A servo motor's encoder needs a cover that keeps out coolant (IP65) and parcel knocks, and that carries the encoder's cable socket facing straight up. The cover closes on the flat rear face of an end shield, which rises 65 mm above the shaft axis. That face has a ring 75.95 mm in diameter and 2.5 mm high, an O-ring of 76 mm bore and 1.5 mm cord round it, and four M4 threads on a 68 mm square. Encoder and wiring loom fill a space of 30 mm radius, reaching 35 mm behind the face. The socket has a 39.5 mm square flange, sealed by a 1 mm rubber gasket under it, with four M3 screws on a 30 mm square; its 25 mm insert and solder cups reach 8 mm below the flange, and fifteen wires lead from them to the loom. Up to 55 mm of length is free. We need 20,000 a year.

A deep thin cup with a socket mount on its side would take long to machine from solid, so it is die-cast in A380. A slide forms the socket's pocket; the mouth, the socket face and the screw holes are machined.

The cup is 40 mm long with a 2.5 mm end wall, which leaves 2.5 mm behind the loom. Its mouth is bored to 76 mm to centre on the ring. A rebate 1.2 mm deep squeezes the 1.5 mm cord by a fifth.

The socket stands on a turret centred 20 mm behind the face, since half its flange is 19.75 mm and the shield rises in front of it. The turret's top is 56 mm above the axis. Its pocket goes 26 mm down into the cup, so the wires pass straight through. The pocket is eight-sided: cutting off its corners leaves about 2 mm of metal beside each M3 thread.

The part in build123d (millimetres):

```python
"""Encoder cover. The origin is where the shaft axis meets the shield's rear face; z points to the rear and y is up."""

from math import copysign, radians, sin, sqrt, tan
from build123d import *

DRAFT, CORE_DRAFT = 1, 2
CAST_R = 0.8
CLEARANCE = {3: 3.4, 4: 4.5, 5: 5.5}
PITCH = {3: 0.5, 4: 0.7, 5: 0.8, 6: 1.0}
COVER_L = 40
COVER_D, COVER_BORE_D, COVER_BORE_H, COVER_WALL = 81, 76, 3, 2.5
REBATE_D = 80.4
REBATE_H = 1.2
COVER_FLANGE = 84
COVER_FLANGE_T = 4
COVER_CORNER = 8
COVER_SCREWS = 68
TURRET_W, TURRET_TOP, TURRET_POCKET_H = 41, 56, 26
TURRET = Plane((0, TURRET_TOP, COVER_L / 2), x_dir=(-1, 0, 0), z_dir=(0, 1, 0))
POCKET_W = 33.6
POCKET_DIAGONAL = 35.5
SOCKET_SCREWS = 30
M3_TAP_H = 6.1
M3_DRILL_H = 7


def lean(height, draft=DRAFT):
    """How far a drafted wall of that height leans."""
    return height * tan(radians(draft))


def corners(across, along=None):
    along = along or across
    return [(across / 2, along / 2), (-across / 2, along / 2), (-across / 2, -along / 2), (across / 2, -along / 2)]


def round_corner(before, corner, after):
    """Start, middle and end of the arc that rounds a corner (u, v, radius); a sharp corner (u, v) is its own start and end."""
    at = Vector(corner[:2])
    if len(corner) == 2:
        return [at]
    back, ahead = (Vector(before[:2]) - at).normalized(), (Vector(after[:2]) - at).normalized()
    half, radius = radians(back.get_angle(ahead) / 2), corner[2]
    return [at + back * (radius / tan(half)), at + (back + ahead).normalized() * (radius / sin(half) - radius), at + ahead * (radius / tan(half))]


def outline(points, plane=Plane.XY):
    """A closed sketch through corners (u, v), or (u, v, radius) where they are rounded."""
    bends = [round_corner(points[k - 1], p, points[(k + 1) % len(points)]) for k, p in enumerate(points)]
    edges = []
    for k, bend in enumerate(bends):
        if (bends[k - 1][-1] - bend[0]).length > 1e-6:
            edges.append(Edge.make_line(bends[k - 1][-1], bend[0]))
        if len(bend) == 3:
            edges.append(Edge.make_three_point_arc(*bend))
    with BuildSketch(plane) as sketch:
        add(Face(Wire(edges)))
    return sketch.sketch


def half_section(points):
    """The sketch of a round feature, through corners (radius, z)."""
    return outline(points, Plane.XZ)


def four_ways(points):
    """The corners of one side, repeated on all four."""
    turned = []
    for _ in range(4):
        turned += points
        points = [(-p[1], p[0], *p[2:]) for p in points]
    return turned


def pocket_corners():
    """The eight-sided pocket under a socket, which leaves metal for the four screws."""
    flat = POCKET_DIAGONAL / sqrt(2) - POCKET_W / 2
    return four_ways([(POCKET_W / 2, -flat, 3), (POCKET_W / 2, flat, 3)])


def flank(half_width, floor, top):
    """Corners of one drafted side of a rib or boss, from inside the floor up over the radius at its root."""
    root, way = half_width + lean(abs(top - floor), CORE_DRAFT), copysign(1, top - floor)
    return [(root + 1, floor - way), (root + 1, floor - 0.05 * way), (root, floor - 0.05 * way, CAST_R), (half_width, top)]


def tapped_hole(size, tapped, drilled):
    """A blind metric thread that goes down from z = 0, with the rest of its core hole."""
    core = (size - PITCH[size]) / 2
    with BuildPart() as hole:
        revolve(half_section([(0, 0), (size / 2, 0), (size / 2, -tapped), (core, -tapped), (core, -drilled), (0, -drilled - lean(core, 20))]), Axis.Z)
    return hole.part


def cover_room():
    """The half section of the cover's inside, as it is cast."""
    mouth, depth = COVER_BORE_D / 2 - 0.4, COVER_L - COVER_WALL
    return [(0, 0), (mouth, 0), (mouth - lean(depth, CORE_DRAFT), depth, 1.5), (0, depth)]


with BuildPart() as cover:
    with BuildSketch():
        RectangleRounded(COVER_FLANGE, COVER_FLANGE, COVER_CORNER)
    extrude(amount=COVER_FLANGE_T, taper=CORE_DRAFT)
    *side, end = flank(COVER_D / 2 - lean(COVER_L, CORE_DRAFT), COVER_FLANGE_T, COVER_L)
    revolve(half_section([(0, side[0][1]), *side, (*end, 4), (0, COVER_L)]), Axis.Z)
    # Turret of the encoder socket
    slim = TURRET_W / 2 - lean(COVER_L)
    turret = [(-TURRET_W / 2, 0), (TURRET_W / 2, 0), (slim, COVER_L, 2), (-slim, COVER_L, 2)]
    extrude(outline(turret, Plane.XZ), TURRET_TOP, dir=(0, 1, 0))
    revolve(half_section(cover_room()), Axis.Z, mode=Mode.SUBTRACT)
    extrude(outline(pocket_corners(), TURRET), -TURRET_POCKET_H, taper=CORE_DRAFT, mode=Mode.SUBTRACT)
    # Rebate for the O-ring, and the bore that centres on the shield
    revolve(half_section([(0, 0), (REBATE_D / 2, 0), (REBATE_D / 2, REBATE_H), (COVER_BORE_D / 2, REBATE_H), (COVER_BORE_D / 2, COVER_BORE_H), (0, COVER_BORE_H)]),
            Axis.Z, mode=Mode.SUBTRACT)
    with Locations(*corners(COVER_SCREWS)):
        Hole(CLEARANCE[4] / 2)
    with Locations(*[TURRET.location * Pos(x, y) for x, y in corners(SOCKET_SCREWS)]):
        add(tapped_hole(3, M3_TAP_H, M3_DRILL_H), mode=Mode.SUBTRACT)

result = cover.part
```
